- Cross member under the deck of a wet bench. One runs in front of a row of tanks, one behind; a single pattern should serve both.
- Fits between two side rails 1,654 mm apart, tops flush. The 38 mm square frame sets its section.
- Datum: middle of the length. Tanks at −575, −295, −15 and 265 mm, a dryer at 615 mm.
- In front, M6 screws hold the tanks at 100 mm either side of each tank's middle, on the rail's centreline.
- Behind, M6 screws hold lid bearings at 106 and 124 mm either side of each tank's middle, and the dryer at 515 and 715 mm, all 8 mm behind the centreline.
- Screws reach at least 6 mm into the rail. There is no access from below for nuts.
- Load: 1,100 N spread along it; one lid's bearings may pull up 800 N together.
- Solvent drips. 24 a year.

The screws decide the wall here, not the bending. With 1,100 N spread over 1,654 mm, a 38 mm square tube with 6 mm wall sees 1,100 × 1,654 / 8 / 7,140 mm³ = 32 MPa, taking the ends as free and leaving out the screw holes. A 2.5 mm wall would carry that at 58 MPa, but would give an M6 screw only two and a half turns. The 6 mm wall gives six, so the threads go straight into the tube and no nuts are needed.

I saw it from 304 box tube, which welds to the frame and stands the drips. Both hole patterns go in the same face: eight on the centreline, eighteen 8 mm to one side. Where the two rows come closest, the holes are 10 mm apart, leaving 4 mm of metal. Either rail can then go in either place, and the unused threads stay covered.

The model, in FreeCAD:

```python
"""Deck rail. One pattern serves in front, under the tanks' flanges, and behind, under the lids' bearings.
Drawn along z from the middle of its length; its top, which is tapped, looks to -y, and its back to -x."""

import FreeCAD as App
import Part
from FreeCAD import Vector

TUBE = 38
TUBE_R = 3
TAPPED_WALL = 6
WIDTH = 1730
INNER = WIDTH / 2 - TUBE
SPAN = 2 * INNER
TANK_PITCH = 280
DRYER_X = 615
TANK_X = tuple(-575 + k * TANK_PITCH for k in range(4))  # ultrasonic, megasonic, alcohol 1, alcohol 2
STATIONS = (*TANK_X, DRYER_X)
DECK_RAIL = 229  # from the tanks' middle
FLANGE_SCREW_X = 100
LID_BLOCK_X = 115
LID_SCREW_Y = 237
LID_SCREW_PITCH = 18
SIDES = (-1, 1)


def row(pitch, count, middle=0):
    return [middle + pitch * (k - (count - 1) / 2) for k in range(count)]


def box_tube(length, w, deep, wall):
    outer = Part.makeBox(w, deep, length, Vector(-w / 2, -deep / 2, -length / 2))
    corners = [e for e in outer.Edges if abs(e.BoundBox.ZLength - length) < 0.01]
    outer = outer.makeFillet(TUBE_R, corners)
    inner = Part.makeBox(w - 2 * wall, deep - 2 * wall, length,
                         Vector(wall - w / 2, wall - deep / 2, -length / 2))
    return outer.cut(inner)


# Screw positions along the rail
FLANGE_SCREWS = [x + s * FLANGE_SCREW_X for x in TANK_X for s in SIDES]
LID_SCREWS = [x for s in SIDES for x in row(LID_SCREW_PITCH, 2, s * LID_BLOCK_X)]
DRYER_SCREWS = row(2 * FLANGE_SCREW_X, 2)
BLOCK_SCREWS = [x + u for x in STATIONS for u in (DRYER_SCREWS if x == DRYER_X else LID_SCREWS)]
length = SPAN
w = TUBE
deep = TUBE
thread = 6
tapped = [(0, x) for x in FLANGE_SCREWS] + [(DECK_RAIL - LID_SCREW_Y, x) for x in BLOCK_SCREWS]

# The tapped holes go through the wall on the -y side only
holes = [Part.makeCylinder(thread / 2, TAPPED_WALL, Vector(x, -deep / 2, z), Vector(0, 1, 0))
         for x, z in tapped]

result = box_tube(length, w, deep, TAPPED_WALL).cut(holes)
Part.show(result)
```
